The rotor of a 200-step motor is built from toothed packs, 17.5 mm long, and you design their sheet. There are four packs a motor. Sheets of 0.5 mm make that 140, or 2.8 million a year.

From the shaft's axis: the core is 23.06 across its ground knurl, with a keyway at +y, 4 wide, whose floor is 9 from the axis. The stator's bore is 50, its teeth are at 7.2° pitch with 1.9 gaps, and we want 0.1 of air all round. Magnet rings, 49 by 23.2, lie against the packs.

Two of the four packs must stand half a tooth from the others, within 0.1° or so. The factory allows only one press tool for this motor, and the stator's sheet already needs it. The field in the teeth alternates, and the rotor gives 8.5 N m.

An alternating field calls for thin electrical steel, here M400-50A, stamped. The sheet is 49.8 across, so it comes out of the disc that the stator's 50 mm bore leaves over, in the same tool.

There are 50 teeth at 7.2°. The gaps are round, 1.9 across and 1.2 deep, to match the stator's.

The bore is 23, pressed on the knurl by 0.06. A tab 3.98 wide reaches in to 9.3 from the axis, clear of the keyway's floor. Its play of 0.02 lets a pack turn by only 0.1°. A 1 mm relief at each root lets the core pass the tab's corners.

The gaps stand a quarter tooth off the tab. Turn a pack over and they lie a quarter tooth to the other side, so one sheet gives both positions half a tooth apart. A 2 mm hole off the tab's line shows which face is up.

The part in FreeCAD (millimetres):

```python
"""Rotor lamination."""

import FreeCAD as App
import Part
from FreeCAD import Vector

SHEET = 0.5  # the packs are baked under pressure, to 98% iron
ROTOR_TEETH = 50
TOOTH_ANGLE = 360 / ROTOR_TEETH
BORE, AIR_GAP = 50, 0.1
ROTOR_D = BORE - 2 * AIR_GAP
GAP_W, GAP_DEPTH = 1.9, 1.2  # between two teeth
CORE_KEYWAY_W = 4
TAB_PLAY = 0.02
TAB_TIP = 9.3
TAB_R = 0.3
TAB_RELIEF_D = 1
SIGHT_AT, SIGHT_D = (8, 14), 2
CORE_D = 23


def turned(shape, degrees):
    return shape.rotated(Vector(0, 0, 0), Vector(0, 0, 1), degrees)


def all_round(shape, count=4):
    return [turned(shape, k * 360 / count) for k in range(count)]


def rotor_rim(d):
    gap = Part.makeCylinder(GAP_W / 2, SHEET, Vector(ROTOR_D / 2 - GAP_DEPTH + GAP_W / 2, 0, 0))
    rotor_gaps = all_round(turned(gap, TOOTH_ANGLE / 4), ROTOR_TEETH)
    return Part.makeCylinder(d / 2, SHEET).cut(rotor_gaps)


def rotor_bore():
    """With the tab at +y, and a relief at each of its roots."""
    tab = CORE_KEYWAY_W - TAB_PLAY
    key = Part.makeBox(tab, CORE_D / 2, SHEET, Vector(-tab / 2, TAB_TIP, 0))
    tip_edges = [
        e for e in key.Edges
        if e.BoundBox.ZLength > SHEET / 2 and abs(e.CenterOfMass.y - TAB_TIP) < 1e-4
    ]
    key = key.makeFillet(TAB_R, tip_edges)
    # the seams are turned to where they get cut away
    bore = turned(Part.makeCylinder(CORE_D / 2, SHEET), 90).cut(key)
    relief = turned(Part.makeCylinder(TAB_RELIEF_D / 2, SHEET), -90)
    reliefs = [
        relief.translated(Vector(side * (tab / 2 + 0.4 * TAB_RELIEF_D), CORE_D / 2, 0))
        for side in (-1, 1)
    ]
    return bore.multiFuse(reliefs).removeSplitter()


lamination = rotor_rim(ROTOR_D).cut(rotor_bore())
lamination = lamination.cut(Part.makeCylinder(SIGHT_D / 2, SHEET, Vector(*SIGHT_AT, 0)))

result = lamination.removeSplitter()
Part.show(result)
```
